- Top member of the face frame round a cabinet door, and the seat for a cornice.
- Datum: middle of the front edge beside the door opening. Heights run up, depths back.
- The stiles stand 500 mm apart. Each has a round-ended slot 8 wide, 28.2 high and 29 deep, centred at height 18 and depth 11.
- The case's top board, 18 thick, meets the rear face at depth 22, from height 0 to 18. It is glued there, and its grain runs from side to side.
- The cornice lies on top at height 50. Its 3 x 45 screws pass 22 mm of cornice first, at depth 11, in the middle and 200 either side.
- It carries the cornice only. The door passes 2 mm below.
- Indoor, 8 to 12% moisture; 60 a year.

The board behind and the cornice above set a strip 22 thick and 50 high. I use planed pine with its grain along the rail, so it moves with the top board and can be glued to it.

The stiles' slots have round ends, so the tenons are rounded to match: 28 wide, 7.8 thick and 28 long. That leaves 0.1 mm for glue on each side of them and 1 mm at the bottom. Each tenon starts 4 mm above the opening and ends 18 mm below the top, so the stile keeps solid wood at its end. The router cuts them with the strip stood on end.

Three 2 mm pilot holes, 24 deep, take the 23 mm of cornice screw that reaches the rail. They lie in the middle of the thickness, 10 mm from either face.

The model, in OpenSCAD:

```openscad
// Top frame rail.

$fn = 96;

WIDTH = 600;
STOCK = 22;  // thickness of face frame and door
FIT = 0.2;  // room for glue in a joint
FRAME_W = 50;
OPEN_W = WIDTH - 2 * FRAME_W;
MORTISE = 8;
// length, width, and middle from the opening
FRAME_TENON_L = 28;
FRAME_TENON_W = 28;
FRAME_TENON_Z = 18;
FILLET = 4;
OVOLO = 5;
BAND = 3;
FASCIA = 10;
TIER = FILLET + OVOLO + BAND + FASCIA;
CORNICE_XS = [-200, 0, 200];  // screws of the front run
CORNICE_SCREW = [3, 45];
PILOT = [[3, 2], [3.5, 2.5]];
EPS = 0.01;

// Diameter and depth of the pilot hole for a screw that first passes another piece.
function pilot(screw, through) = [lookup(screw[0], PILOT), screw[1] - through + 1];

// A rail's two tenons, rounded to fill their mortises
module tenons(shoulder, y, z, tenon_l, tenon_w) {
    d = MORTISE - FIT;
    translate([0, y, z])
        rotate([90, 0, 90])
            linear_extrude(2 * (shoulder + tenon_l), center = true)
                hull()
                    for (side = [-1, 1])
                        translate([0, side * (tenon_w - d) / 2])
                            circle(d = d);
}

// Origin: middle of the front edge beside the opening.
module frame_rail() {
    translate([-OPEN_W / 2, 0, 0])
        cube([OPEN_W, STOCK, FRAME_W]);
    tenons(OPEN_W / 2, STOCK / 2, FRAME_TENON_Z, FRAME_TENON_L, FRAME_TENON_W);
}

module rail() {
    hole = pilot(CORNICE_SCREW, TIER);
    difference() {
        frame_rail();
        for (x = CORNICE_XS)
            translate([x, STOCK / 2, FRAME_W - hole[1]])
                cylinder(d = hole[0], h = hole[1] + EPS);
    }
}

rail();
```
